Wanted: the lower cover for a drone's rear power electronics, 1,000 a year.

- Datum: midway between the two front posts, on their lower faces; y toward the tail, z up.
- Posts with M4 threads hang from the equipment deck at x ±70, y 0 and x ±30, y 80.
- The hood above ends at z 23. Half its width is 189 mm from y 8 to 58, 182 at y 77 and 67 at y 128. The two should meet flush.
- The deck's underside is at z 25.
- Hinge brackets and landing gear fill the corners outside x ±147, ahead of y 5. At the cover's height the gear's mounts also reach in to x ±99, ahead of y -36.
- It carries only itself, in rotor wash and vibration.
- The hood is open toward the frame, so rain and wash water run in.
- It must come off from below with a hexagon key, without touching the electronics.

The deck leaves only 2 mm above the hood's rim, while the posts end 23 mm below it. That sets the form: a flat 2.5 mm rim that meets the hood, with a dish in the middle that goes down to the posts. Four M4 screws through the dish's floor hold the cover, and their heads are free from below.

The dish does a second job. A plain sheet 378 mm wide would drum in the rotor wash; sloping walls about 25 mm deep stiffen it without ribs. They also make the floor the lowest place, so water collects there, and an 8 mm hole on each side at x ±88 lets it out.

Ahead of y 8 the rim steps in to 146 mm a side to clear the brackets, and it ends at y -30, 6 mm behind the gear's mounts. Toward that edge it narrows with the dish, to 122 mm a side. PC-ABS takes knocks and moulds cleanly in thin walls. All walls open upward, so a plain two-part mould makes it, gated at the rim's rear edge.

CAD program (CadQuery, mm):

```python
"""Tail tray, in the aircraft's coordinates: the brief's datum lies at (0, 322, 523.7), with the same directions."""

from math import cos, radians, sin

import cadquery as cq

CLEARANCE = {3: 3.4, 4: 4.5, 5: 5.5, 6: 6.6}
FRAME_Z, FRAME_SLOPE = 533, 11
HINGE_Y = 260
ARM_TILT = 7.5
CROSS_H = 52
DECK_T = 4
DECK_REACH = 32
TAIL_DECK_Z = (
    FRAME_Z
    + HINGE_Y * sin(radians(FRAME_SLOPE))
    - DECK_REACH * sin(radians(ARM_TILT))
    - CROSS_H / 2 * cos(radians(ARM_TILT))
)
COVER_WALL = 2.5
COVER_HALF = 189
KEEL_POST = 25
TAIL_SEAM, TAIL_FLOOR = 546.5, TAIL_DECK_Z - DECK_T - KEEL_POST - COVER_WALL
TAIL_PLAN = [(56, 296), (56, 235), (132, 235), (143, 222), (143, 168), (COVER_HALF, 168), (COVER_HALF, 380), (182, 399), (67, 450)]
TAIL_TRAY_FRONT = [(COVER_HALF, 330), (146, 330), (122, 292)]
TAIL_KEEL = ([(60, 440), (142, 402), (142, 338), (117, 299)], [(45, 424), (104, 396), (104, 342), (90, 310)])
TAIL_TRAY_POSTS = [(30, 402), (70, 322)]
DRAIN_D = 8
TAIL_DRAIN = (88, 365)


def both_sides(points):
    """A closed outline from its half on the side of positive first coordinates."""
    return [*points, *((-a, b) for a, b in reversed(points))]


def outline(points, z, radius, shrink=0):
    """A clockwise polygon at a height, shrunk all round and with round corners."""
    corners = [cq.Vector(*point) for point in points]
    normals = [(b - a).normalized().cross(cq.Vector(0, 0, 1)) for a, b in zip(corners, corners[1:] + corners[:1])]
    shrunk = [
        (at + (m + n) * (shrink / (1 + m.dot(n)))).toTuple()
        for at, m, n in zip(corners, normals[-1:] + normals, normals)
    ]
    sketch = cq.Sketch().polygon([*shrunk, shrunk[0]]).vertices().fillet(radius).reset()
    return sketch.moved(cq.Location((0, 0, z)))


def mirrored(points):
    return [(side * x, y) for x, y in points for side in (1, -1)]


def keel_body(keel, seam, floor, inset):
    """The boat-shaped belly of a tray. Inset, it rises through the rim."""
    rim, bottom = keel
    lower = outline(both_sides(bottom), floor + inset, 8, shrink=0.5 * inset)
    upper = outline(both_sides(rim), seam - COVER_WALL + inset, 8, shrink=0.5 * inset)
    return cq.Workplane("XY").placeSketch(lower, upper).loft(ruled=True)


def tray(rim, keel, seam, floor, posts, drain):
    """The rim and the dish, with the screw holes and drains."""
    base = cq.Workplane("XY", origin=(0, 0, floor))
    screw_holes = base.pushPoints(mirrored(posts)).circle(CLEARANCE[4] / 2).extrude(4)
    drains = base.pushPoints(mirrored([drain])).circle(DRAIN_D / 2).extrude(COVER_WALL)
    return (
        cq.Workplane("XY", origin=(0, 0, seam))
        .polyline(both_sides(rim))
        .close()
        .extrude(-COVER_WALL)
        .union(keel_body(keel, seam, floor, 0))
        .cut(keel_body(keel, seam, floor, COVER_WALL))
        .cut(screw_holes)
        .cut(drains)
    )


result = tray(TAIL_PLAN[:-4:-1] + TAIL_TRAY_FRONT, TAIL_KEEL, TAIL_SEAM, TAIL_FLOOR, TAIL_TRAY_POSTS, TAIL_DRAIN)
```
